- Leads filtered air from a floor robot's dust bin to its fan.
- Datum: the floor under the robot's centre; x to its left, y rearward, z up, in mm.
- Bin: front face at y 65.9. Its outlet is 62 wide, from z 63.6 to 72.9. The bin slides in from the rear, against a soft gasket 4 thick that should be squeezed by about a quarter.
- Fan: round eye of 28 at x −12, y −13, in a top face at z 60.65, with a soft gasket 2 thick.
- Posts: tops at z 62, for 2.9 mm screws, at (−12, −47), (37, 54) and (−37, 54).
- Bulkhead: an opening 95 wide at the bin, to be closed from z 56 up.
- Roof: underside at z 76.
- Exhaust duct of the fan: begins at x 22, from y 2.6 to 25.4, and runs off to the left and rear. It reaches up to the roof, so this duct has to pass beside it.
- Load: 1,200 Pa of suction. Fine dust.
- 50,000 a year.

With the fan's top at 60.65 and the roof at 76, the duct has to be flat. It is 12.5 mm high outside with broad walls of 1.5 at the bin, so the passage is 9.5 mm high there. It tapers to about 8 mm over the fan, where these walls are about 2.2 thick. The tightest section lies just before the eye: 41 × 8.3 = 340 mm², a little over half of the eye's own 616. That costs some suction, which is still to be measured.

In plan the passage is 63 mm wide at the mouth and narrows toward the fan. That guides the air, and it also lets one long slide core the whole passage from the mouth. The duct is then a single ABS moulding with no lid to seal. Its left side slants past the near corner of the exhaust duct, at y 25.4, with less than 0.5 mm to spare. The first mouldings have to be checked there for contact.

A flange 2 mm thick closes the bulkhead and backs the gasket. It stands at y 63, which leaves about 3 mm for the 4 mm foam.

Suction pulls the broad walls inward with only about 5 N. Three ears, 2 mm thick, take the screws.

CAD program (CadQuery, mm):

```python
"""Suction duct."""

import cadquery as cq

DRAFT = 0.6  # degrees, on the outer walls and the flange
THIN = 1.5
THIN_COVE = 1
CLEAR = 3.2
BULKHEAD_Y, FLANGE_Y, FLANGE_HALF, FLANGE_SPLIT = 62, 63, 47, 56
FAN_AT = (-12, -13)
FAN_EYE_D = 28
DUCT_Z, DUCT_TOP, DUCT_HALF = 62, 74.5, 33
DUCT_SCREWS = [(-12, -47), (37, 54), (-37, 54)]
BIN_TOP = 75.8


def rounded(corners, r):
    """A sketch through corners, with the two lowest ones rounded."""
    return cq.Sketch().polygon(corners + corners[:1]).vertices("<Y").fillet(r)


def duct_room():
    """The suction duct's passage, which narrows away from its mouth."""
    x, y = FAN_AT
    mouth_y = BULKHEAD_Y + 3
    plan = rounded(
        [
            (x - 18.4, y - 19),
            (x + 18.4, y - 19),
            (x + 19, y + 5),
            (DUCT_HALF - 1.6, BULKHEAD_Y - 6),
            (DUCT_HALF - 1.4, mouth_y),
            (1.4 - DUCT_HALF, mouth_y),
        ],
        12,
    )
    height = (
        cq.Workplane("XZ", origin=(0, mouth_y, (DUCT_Z + DUCT_TOP) / 2))
        .rect(120, DUCT_TOP - DUCT_Z - 2 * THIN)
        .extrude(mouth_y - (y - 25), taper=0.55)
    )
    core = (
        cq.Workplane(origin=(0, 0, DUCT_Z))
        .placeSketch(plan)
        .extrude(DUCT_TOP - DUCT_Z)
        .intersect(height)
    )
    # the floor and roof edges, and the upright edge at the bend near the mouth
    return core.edges().filter(
        lambda e: e.Center().y < mouth_y - 1
        and (e.BoundingBox().zlen < 5 or e.Center().x > DUCT_HALF - 2)
    ).fillet(THIN_COVE)


x, y = FAN_AT
back_y = FLANGE_Y - 1
base = cq.Workplane(origin=(0, 0, DUCT_Z))

# the fan's end, with its right wall carried on to the flange
fan_end = rounded(
    [
        (x - 20.2, y - 20.8),
        (x + 20.2, y - 20.8),
        (x + 20.2 + 0.6 * (back_y - y + 20.8) / 25.4, back_y),
        (-DUCT_HALF - 0.4, back_y),
    ],
    13.8,
)
duct = base.placeSketch(fan_end).extrude(DUCT_TOP - DUCT_Z, taper=DRAFT)

# the side that widens towards the flange
flare = (
    base.polyline(
        [
            (x + 15.9, y - 8.2),
            (DUCT_HALF + 0.3, BULKHEAD_Y - 6.4),
            (DUCT_HALF + 0.4, back_y),
            (x, back_y),
        ]
    )
    .close()
    .extrude(DUCT_TOP - DUCT_Z, taper=DRAFT)
)

# the flange is widest at the mould's parting
parting = DUCT_Z + 1
split = cq.Workplane(origin=(0, FLANGE_Y + 0.5, parting))
upper = split.rect(2 * FLANGE_HALF, 5).extrude(BIN_TOP - parting, taper=DRAFT)
lower = split.rect(2 * FLANGE_HALF, 5).extrude(FLANGE_SPLIT + 0.2 - parting, taper=DRAFT)
flange = upper.union(lower).intersect(
    cq.Workplane().box(120, FLANGE_Y, 90, centered=(True, False, False))
)

# screw tabs
front_tab = (
    base.pushPoints([(x, (DUCT_SCREWS[0][1] + y - 16) / 2)])
    .slot2D(y - 16 - DUCT_SCREWS[0][1] + 8, 8, 90)
    .extrude(2)
)
side_tabs = (
    base.pushPoints([(at[0] * 0.9, at[1]) for at in DUCT_SCREWS[1:]])
    .slot2D(0.2 * DUCT_SCREWS[1][0] + 8, 8)
    .extrude(2)
)

result = (
    duct.union(flare)
    .union(flange)
    .union(front_tab)
    .union(side_tabs)
    .cut(duct_room())
    .cut(base.pushPoints([FAN_AT]).circle(FAN_EYE_D / 2).extrude(4))
    .cut(base.pushPoints(DUCT_SCREWS).circle(CLEAR / 2).extrude(2))
)
```
